- Stiffens the foot of a sheet steel cabinet door and anchors the track of the stay that holds the door open.
- Datum: middle of the rail's rear face; x to the right seen from outside, y into the cabinet, z up.
- Door skin: inner face at y = -20.5.
- Two upright stiffeners, flush with y = 0, have their inner edges at x = ±278.
- Stay track: lies on y = 0 and takes two M4 screws from the rear at z = -8. On the left door they are at x = -150 and 14, on the right door mirrored.
- Load: a 10 m/s wind turns the open door with 37 N m. At the stay's lever of 69 mm this is 540 N, mostly along the rail.
- Room: z = -37, where the door seal lands, to z = 49, where a vent cover begins.
- Outdoor cabinet; 400 a year, one pattern for both doors.

The stay's 540 N reaches this rail through two small screws, about 270 N each in shear with some pull besides, and nobody can hold nuts behind a rail that is closed by the door skin. The threads are therefore drawn from the sheet. Each collar gives 3.0 mm of M4 thread, against about two turns in the plain 1.5 mm sheet. Turret punching forms the collars along with the blank, without a special tool.

Four collars, at x = ±14 and ±150, serve a track of either hand. Each door uses two, and one rail suits both doors.

The rail is a channel of galvanised steel, 556 mm long, so it fills the gap between the uprights. Its 20.5 mm legs stand on the door skin and form a box with it once welded, which resists bending and twist far better than a flat strip. The 46 mm back gives the track a flat seat, with the collars clear of the bends, and stays inside the seal. The powder coat follows after welding.

CAD program (OpenSCAD, mm):

```openscad
// Door foot rail.

$fn = 96;

SKIN = 1.5;
RECESS_Z = [285, 2005];
MID = (RECESS_Z[0] + RECESS_Z[1]) / 2;
STILE_X = [89, 683];
STILE_W = 38;
STILE_L = 1600;
STIFF_Y = 22;
FIELD_X = (STILE_X[0] + STILE_X[1]) / 2;
FIELD_W = STILE_X[1] - STILE_X[0] - STILE_W;
END_RAIL_W = 46;
END_RAIL_Z = (STILE_L - END_RAIL_W) / 2;
STAY_Z = 337;
STAY_T = 5;
TRACK_GAP = 1;
TRACK_SCREW_X = [236, 400];
TRACK_Z = STAY_Z + STAY_T + TRACK_GAP;
TRACK_SCREW_Z = 17;  // above the track's underside
eps = 0.01;

screw_z = TRACK_Z + TRACK_SCREW_Z - MID + END_RAIL_Z;
screw_d = 4;
collar_l = SKIN + min(SKIN, 0.4 * screw_d, 1.5);

// A rectangle standing on y = 0, with its two lower corners rounded.
module trough(width, height, r) {
    hull() {
        for (s = [-1, 1])
            translate([s * (width / 2 - r), r]) circle(r);
        translate([-width / 2, r]) square([width, height - r]);
    }
}

module channel(width, legs, t) {
    difference() {
        trough(width, legs, 2 * t);
        translate([0, t]) trough(width - 2 * t, legs - t + eps, t);
    }
}

// A channel along x whose back is on y = 0 and whose legs reach the leaf.
module stiffener(width, length) {
    rotate([90, 0, 90])
        linear_extrude(length, center = true)
            rotate(90) channel(width, STIFF_Y - SKIN, SKIN);
}

// Places on the rail's back, with z into the rail, for a track of either hand.
module at_screws() {
    for (x = TRACK_SCREW_X, s = [-1, 1])
        translate([s * (x - FIELD_X), 0, screw_z])
            rotate([90, 0, 0]) children();
}

difference() {
    union() {
        stiffener(END_RAIL_W, FIELD_W);
        // Drawn and tapped collars.
        at_screws() cylinder(d = screw_d + SKIN, h = collar_l);
    }
    at_screws()
        translate([0, 0, -eps]) cylinder(d = screw_d, h = collar_l + 2 * eps);
}
```
